Four lasers, their lenses and their fibre holders must keep their places to within microns on one carrier. Datum: x rearward from the carrier's front face, z from the beams, y from the middle of the row.
- Beams at y ±1.2 and ±3.6, leaving forward through 1.0 openings.
- In front, steel fibre holders of 2.2 diameter are fixed on for good after alignment.
- Ball lenses, diameter 1.5, centres at x 1.56.
- Laser submounts, 1.4 long, 1.8 wide, from x 2.9, underside z -0.75; 0.08 W each.
- A circuit board starts at x 4.35 with its underside at z -1.1. The carrier must be joined to that underside.
- A soft heat pad presses up from below; the housing floor is at z -2.5.
- Free width: y -5.2 to +5.35.
- A cover sits on top, clear of the lenses.
- Case 0 to 70 °C; low cost matters. 100,000 a year.

Welding to steel holders and a low price lead me to 316 stainless, metal injection moulded, with only the front face ground. It expands more than the lasers do, so coupling has to be tested over temperature.

One floor at z -0.75 carries both lenses and submounts, which brings them to beam height without shims. The front wall is 1.0 thick with four 1.0 openings. A 1.5 ball rests on the opening's rim with its centre √(0.75² - 0.5²) = 0.56 behind the wall, at x 1.56, so the rim locates it. The bays are 1.7 wide at the foot, which leaves 0.7 walls between lanes, and they open to the rear for the light.

The walls rise to z 1.4 and carry the cover above the lenses. Behind the submounts a shelf 0.55 thick runs under the board, leaving 0.05 for glue. The underside is one flat face at z -1.7, 0.8 above the housing floor, for the heat pad.

CAD program (CadQuery, mm):

```python
"""Emitter base."""

import cadquery as cq

BOTTOM = 1.6
WALL = 0.8
PLAY = 0.1
FLOOR = BOTTOM + WALL
CARD_T = 1.0
CARD_Z = 3.8
CARD_TOP = CARD_Z + CARD_T
BASE_TOP = 1.4
BASE_FRONT = 1.0
BAY_L = 2.8
BAY_W = 1.7
GLUE = 0.05
SHELF_L = 3.0  # the base's shelf, glued under the board's edge
BASE_PAD_GAP = 0.8
LANE_PITCH, LENS_D, APERTURE, LASER_X = 2.4, 1.5, 1.0, 2.9  # the lens images the laser on the fibre's end
MOUNT_L = 1.4
MOUNT_W = 1.8
STRIPE_H = 0.1
LANES = [LANE_PITCH * (1.5 - i) for i in range(4)]
BASE_W, BED_L, SHELF_HALF = 4 * LANE_PITCH + 0.6, LASER_X + MOUNT_L, LANES[0] + MOUNT_W / 2 + PLAY
BEAM_Z = CARD_TOP + STRIPE_H


def block(x0, x1, half, z0, z1):
    """A rectangle at z0, drawn to z1."""
    return cq.Workplane("XY", origin=(x0, 0, z0)).box(
        x1 - x0, 2 * half, z1 - z0, centered=(False, True, False)
    )


bed, under, half = -LENS_D / 2, FLOOR + BASE_PAD_GAP - BEAM_Z, SHELF_HALF

shelf = block(BAY_L, BED_L + SHELF_L, half, under, CARD_Z - GLUE - BEAM_Z)
shelf = shelf.edges("|Z and >X").fillet(0.3)

# The bays widen upwards and run out through the top
bay_plan = (
    cq.Sketch()
    .push([((BASE_FRONT + BAY_L + 1) / 2, y) for y in LANES])
    .rect(BAY_L + 1 - BASE_FRONT, BAY_W)
    .reset()
    .vertices()
    .fillet(0.3)
)
bays = (
    cq.Workplane("XY", origin=(0, 0, bed))
    .placeSketch(bay_plan)
    .extrude(BASE_TOP - bed + 1, taper=-1, combine=False)
)

apertures = (
    cq.Workplane("YZ")
    .rarray(LANE_PITCH, 1, 4, 1)
    .circle(APERTURE / 2)
    .extrude(BASE_FRONT, both=True)
)

result = (
    block(0, BAY_L, BASE_W / 2, under, BASE_TOP)
    .union(block(BAY_L, BED_L, half, under, bed))
    .union(shelf)
    .cut(bays)
    .cut(apertures)
)
```
